- Closes the underside of a transceiver cage and carries the module, which a sprung heat sink presses down with 12 N.
- Datum: x forward from the host connector's posts, y from the middle, z from the board; millimetres.
- The module slides at z 0.75. The board lies at z 0.
- Cage walls: y 9.325 to 9.575 each side. Their feet reach the board 1.4 either side of x 34.6/25.6/16.6/7.6 (negative y) and 30.1/21.1/12.1 (positive y), and everywhere behind x 4.5.
- Outward hooks on the walls, square ends up at z 2.84: 0.6 wide at x 36.9; 1.9 wide at x 12.1 (negative y) and 7.6 (positive y).
- The walls end at z 1.05 between these feet and on to x 39.8, at z 0.75 from x 39.8 to 44.6, and at z 0.5 from there to the mouth, x 47.5.
- A comb of six contact fingers clasps the front edge; its 0.8 wide tails, 3.0 apart, need recesses at x 38.45.
- The connector begins at x 2.9; shut the gap ahead of it against radiation.
- 300,000 a year.

Held only at its edges, a 0.25 mm sheet would sag about 0.2 mm under 12 N. Two ribs, 26 long and 0.5 deep, therefore stand on the board. They are twice the sheet's thickness in depth, which calls for a forming grade: nickel silver R470, stamped in a progressive die.

The rear edge bends down at 60° until it touches the board. This lip shuts the gap and stays 0.8 mm clear of the connector.

Flanges fold up outside the walls, in lengths that leave 0.1 mm beside each wall foot. Their windows snap over the hooks, with 0.02 mm between the window's top edge and the hook's end, so the floor can't drop.

Ahead of x 44.5 the floor narrows to 18.65 and lies between the walls, where it sets the port's width. Just behind, the walls stand on it and can be welded. Six windows take the fingers' tails.

The model, in CadQuery:

```python
"""Floor."""

from math import cos, radians, sin, tan
import cadquery as cq

T, BEND_R, CORNER_R = 0.25, 0.3, 0.125
SLIT, RELIEF, SEAM = 0.25, 0.2, 0.02
PORT_W = 18.65
FRONT = 47.5
UNDER = 0.5
SILL = UNDER + T  # a module on it has its card at the height of the connector's slot, 3.5
INNER, OUTER = PORT_W / 2, PORT_W / 2 + T
PINS = {-1: (34.6, 25.6, 16.6, 7.6, -3.1), 1: (30.1, 21.1, 12.1, 3.1, -7.6)}
SHOULDER = 1.4
LANCE_L, LANCE_RISE = 1.2, 16
LANCE_REACH = LANCE_L * cos(radians(LANCE_RISE)) + T / 2 * sin(radians(LANCE_RISE))
LOCK_PLAY = 0.1
LOCK_L = LANCE_REACH + 2 * LOCK_PLAY
LOCK_MIDDLE = LANCE_REACH + SEAM - LOCK_L / 2  # a window has its play at the lance's root
FLOOR_REAR, FLANGE_TOP, FLANGE_FOOT = 4.6, 3.5, SILL + BEND_R
STEP_X, STEP_Z, FLANGE_FRONT = 37.8, 1.5, 39.7
RIB_X, RIB_Y, RIB_L, RIB_W, RIB_R = 21, 5.5, 26, 1.2, 0.5
LIP_X, LIP_ANGLE, LIP_HALF = 4.15, 60, INNER - SLIT
PILOT_X = 44.5  # from here to the mouth the floor lies between the walls and sets the port's width
FLOOR_LOCK_Z = 1.65
FLOOR_LOCKS = {side: ((36.9, 0.6), ((pins[2] + pins[3]) / 2, 1.9)) for side, pins in PINS.items()}
WIDE = (6, 3.0)
TAIL_X, TAIL_L, TAIL_W, TAIL_PLAY = 38.45, 1.7, 0.8, 0.15
MID_FLOOR = SILL - T / 2
LIP_Z = T / 2 * cos(radians(LIP_ANGLE))
LIP_SECTION = [(FLOOR_REAR, MID_FLOOR), (LIP_X, MID_FLOOR), (LIP_X - (MID_FLOOR - LIP_Z) / tan(radians(LIP_ANGLE)), LIP_Z)]


def rounded(points, radius=CORNER_R):
    """Gives each corner that has no radius the die's usual one."""
    return [(*p, radius)[:3] for p in points]


def spaced(count, pitch):
    return [(i - (count - 1) / 2) * pitch for i in range(count)]


def slot(u, v, du, dv, radius=CORNER_R):
    return rounded([(u - du / 2, v - dv / 2), (u + du / 2, v - dv / 2), (u + du / 2, v + dv / 2), (u - du / 2, v + dv / 2)], radius)


def tail_windows(fingers, middle=0):
    return [slot(TAIL_X, middle + v, TAIL_L, TAIL_W + 2 * TAIL_PLAY) for v in spaced(*fingers)]


def flange_outlines(side):
    """The floor's flanges in x, z, from rear to front: they stand between the pins."""
    gap = SHOULDER + LOCK_PLAY
    pins = [x for x in reversed(PINS[side]) if x > FLOOR_REAR]
    starts = [FLOOR_REAR] + [x + gap for x in pins]
    tops = [[(x - gap, FLANGE_TOP), (x - gap, FLANGE_FOOT, 0)] for x in pins]
    tops.append([(STEP_X, FLANGE_TOP), (STEP_X, STEP_Z), (FLANGE_FRONT, STEP_Z), (FLANGE_FRONT, FLANGE_FOOT, 0)])
    return [rounded([(x, FLANGE_FOOT, 0), (x, FLANGE_TOP), *top]) for x, top in zip(starts, tops)]


def flange_windows(side):
    return [slot(x, FLOOR_LOCK_Z + LOCK_MIDDLE, w + 2 * LOCK_PLAY, LOCK_L) for x, w in FLOOR_LOCKS[side]]


def outline(workplane, points):
    """Draws a closed outline of corners x, y, radius."""
    corners = []
    for i, (x, y, r) in enumerate(points):
        corner = cq.Vector(x, y)
        if r == 0:
            corners.append((corner, None, corner))
            continue
        back = (cq.Vector(*points[i - 1][:2]) - corner).normalized()
        ahead = (cq.Vector(*points[(i + 1) % len(points)][:2]) - corner).normalized()
        half = back.getAngle(ahead) / 2
        middle = corner + (back + ahead).normalized() * (r / sin(half) - r)
        corners.append((corner + back * (r / tan(half)), middle, corner + ahead * (r / tan(half))))
    start = corners[0][2]
    wire = workplane.moveTo(start.x, start.y)
    for entry, middle, leave in corners[1:] + corners[:1]:
        wire = wire.lineTo(entry.x, entry.y)
        if middle is not None:
            wire = wire.threePointArc((middle.x, middle.y), (leave.x, leave.y))
    return wire.close()


def section(path, radius=BEND_R):
    """Outline of a strip of thickness T along a middle line with one bend of the given inside radius."""
    a, b, c = (cq.Vector(*p) for p in path)
    back, ahead = (a - b).normalized(), (c - b).normalized()
    inward = (back + ahead).normalized() * (T / 2 / sin(back.getAngle(ahead) / 2))
    at_a = inward - back * inward.dot(back)
    at_c = inward - ahead * inward.dot(ahead)
    corners = [(a + at_a, 0), (b + inward, radius), (c + at_c, 0), (c - at_c, 0), (b - inward, radius + T), (a - at_a, 0)]
    return [(p.x, p.y, r) for p, r in corners]


def plate(workplane, points, t=T):
    """Extrudes an outline to both sides of a plane."""
    return outline(workplane, points).extrude(t / 2, both=True)


def rib(z, y):
    """A flat-topped rib with walls at 45 degrees, downward from z."""
    root = cq.Workplane(cq.Plane((0, 0, z), (1, 0, 0), (0, 0, -1)))
    shape = slot(RIB_X, y, RIB_L + 2 * UNDER, RIB_W + 2 * UNDER, RIB_R + UNDER)
    return outline(root, shape).extrude(UNDER, taper=45)


def floor_edge(side):
    """One edge of the floor in x, y from rear to front."""
    y, nose = OUTER - BEND_R - RELIEF, FLANGE_FRONT + 2 * SLIT
    edge = []
    for flange in flange_outlines(side):
        x0, x1 = flange[0][0], flange[-1][0]
        edge += [(x0, y), (x0, OUTER - BEND_R, 0), (x1, OUTER - BEND_R, 0), (x1, y)]
    edge = edge[1:] + [(nose, y), (nose, OUTER), (PILOT_X, OUTER, 0.1), (PILOT_X, INNER, 0.1), (FRONT, INNER)]
    return [(x, side * y, r) for x, y, r in rounded(edge)]


near, far = (floor_edge(side) for side in PINS)
sheet = cq.Workplane("XY", origin=(0, 0, MID_FLOOR))
floor = plate(sheet, near + far[::-1])
for window in tail_windows(WIDE):
    floor = floor.cut(plate(sheet, window, 2 * T))

# Ribs and rear lip
for side in PINS:
    floor = floor.union(rib(UNDER, side * RIB_Y)).cut(rib(SILL, side * RIB_Y))
floor = floor.union(plate(cq.Workplane("XZ"), section(LIP_SECTION), 2 * LIP_HALF))

# Flanges
reach = T + BEND_R
for side in PINS:
    y = side * (OUTER + T / 2)
    wall = cq.Workplane("XZ", origin=(0, y, 0))
    bend = section([(y - side * reach, MID_FLOOR), (y, MID_FLOOR), (y, MID_FLOOR + reach)])
    for flange in flange_outlines(side):
        x0, x1 = flange[0][0], flange[-1][0]
        floor = floor.union(plate(cq.Workplane("YZ", origin=((x0 + x1) / 2, 0, 0)), bend, x1 - x0))
        floor = floor.union(plate(wall, flange))
    for window in flange_windows(side):
        floor = floor.cut(plate(wall, window, 2 * T))

result = floor
```
